In a chest with two rows of drawers, a short bar closes the gap between an upper and a lower drawer and keeps the uprights beside them at the right distance. That distance matters. The drawer boxes are 285.6 mm wide, and the ball slide on each side takes 10 to 10.5 mm.

The uprights are 18 mm solid wood with upright grain. The two inner ones have a bar on each side, at the same height. The bar's front is flush with their front edges and is seen, so it must match their stained hardwood. Measured from the bar's middle height, the drawer fronts begin 12.5 mm above and below, and may swell 1 mm nearer. Behind the front edge there is 370 mm of room.

The drawers hang on their slides, so the bar takes none of their weight, only the push and pull of the uprights. Three go into each chest: 1,500 a year.

The slides allow an opening between 285.6 + 20 = 305.6 mm and 285.6 + 21 = 306.6 mm. I make the bar 306 mm long. Its grain runs lengthwise, so humidity hardly changes that figure.

It is teak, 18 mm thick, which leaves 3.5 mm to the drawer fronts, or 2.5 mm when they swell. It is 64 mm from front to rear. That gives room for two dowels at each end, 16 and 48 mm behind the front edge, and the pair stops the bar from twisting between the uprights. Their holes are 8 mm wide and 20 mm deep, at mid thickness. At an outer upright the dowels are 30 mm long, with 19 mm in the bar and 11 mm in the upright. At an inner one they are 50 mm long and pass through it, 16 mm into the bar on each side.

Planed strip is sawn to length against a stop, and the ends are bored in a jig. The saw stop therefore sets the running fit of the drawers. After staining and lacquering, the end faces stay bare for glue.

CAD program (OpenSCAD, mm):

```openscad
// Front rail. Between two drawers of a column; its length sets the width of their openings.
//
// z = 0 is the bar's top face, 9 mm above its middle height, and its front edge lies at y = -200.

$fn = 96;

WIDTH = 990;
DEPTH = 400;
PANEL = 18;
OPEN_W = (WIDTH - 4 * PANEL) / 3;
FACE_Y = -DEPTH / 2;
FRONT_RAIL_W = 64; // the rails between the two rows, front to rear
CASE_DOWEL = 8;
CASE_DOWEL_L = 30;
CASE_DOWEL_FACE = 11; // its length in a panel's face
CASE_DOWEL_EDGE = CASE_DOWEL_L - CASE_DOWEL_FACE;
RAIL_DOWELS = [for (k = [1, 3]) FACE_Y + k * FRONT_RAIL_W / 4];
GLUE_ROOM = 1; // under each end of a 30 mm dowel; a 50 mm one leaves 4
EDGE_BORE = [CASE_DOWEL, CASE_DOWEL_EDGE + GLUE_ROOM];
eps = 0.01;

// Where dowels enter both ends of a panel or rail.
module end_seats(length, places, d, depth) {
    for (side = [-1, 1], y = places)
        translate([side * (length / 2 - depth), y, -PANEL / 2])
            rotate([0, side * 90, 0])
                cylinder(d = d, h = depth + eps);
}

module bar() {
    difference() {
        translate([-OPEN_W / 2, FACE_Y, -PANEL])
            cube([OPEN_W, FRONT_RAIL_W, PANEL]);
        end_seats(OPEN_W, RAIL_DOWELS, EDGE_BORE[0], EDGE_BORE[1]);
    }
}

bar();
```
